The tensioning screw of a track carrier, M20 × 2.5, needs a fixed thread inside an upright post. The post is a tube with a 42 × 32 mm opening, 65 mm high and open at the top; the screw crosses it along the 42 mm direction, 41 mm above its foot. It pushes rearward with up to 4.4 kN. Once set, the screw must be locked from above without damage to its thread, by way of a soft slug 3 mm thick, and be freed again in the field. Rain reaches it, and can drain through a hole in the plate under the post, just inside the front wall. The year's need is 400.

A standard hexagon nut would leave nothing to lock against and little to weld. A block that fills the post does both jobs. I saw it from bright S235 flat bar, 40 × 30 mm and 62 high, which ends 3 mm below the post's top and leaves a recess for the weld.

The block lies against the post's rear wall, so the thrust goes into the wall directly and not through the weld. Its four upright edges are chamfered 3 mm to clear the tube's inside corners.

The M20 thread crosses it 41 mm up and is 40 mm long, twice the screw's diameter. From the top an M8 thread runs 11 mm down to the screw: room for the 3 mm slug and an 8 mm set screw, which ends flush with the block.

Welded all round, the recess would hold rain over the set screw. So the weld runs along the rear and the sides only, and the 2 mm gap in front stays open as a drain. Both threads are greased at assembly, or rust would seize them.

The part in CadQuery (millimetres):

```python
"""Tension nut."""

import cadquery as cq

HEIGHT = 429
CLEARANCE = 192
TRACK_T = 42                                  # lug tip to the path of the wheels
IDLER_D = 208
IDLER_Z = HEIGHT - TRACK_T - IDLER_D / 2
TUBE = 50
TOP = CLEARANCE + TUBE
SET_SCREW = 8
SCREW_D = 20
NUT_L, NUT_W, NUT_H = 40, 30, 62
BAR_CHAMFER = 3                               # it clears the inside corners of the post

screw_hole = (
    cq.Workplane("YZ", origin=(0, 0, IDLER_Z - TOP))
    .circle(SCREW_D / 2)
    .extrude(NUT_L / 2, both=True)
)

nut = (
    cq.Workplane("XY")
    .box(NUT_L, NUT_W, NUT_H, centered=(True, True, False))
    .edges("|Z")
    .chamfer(BAR_CHAMFER)
    .cut(screw_hole)
    .faces(">Z")
    .workplane(origin=(0, 0, NUT_H))
    .hole(SET_SCREW, NUT_H + TOP - IDLER_Z)
)

result = nut
```
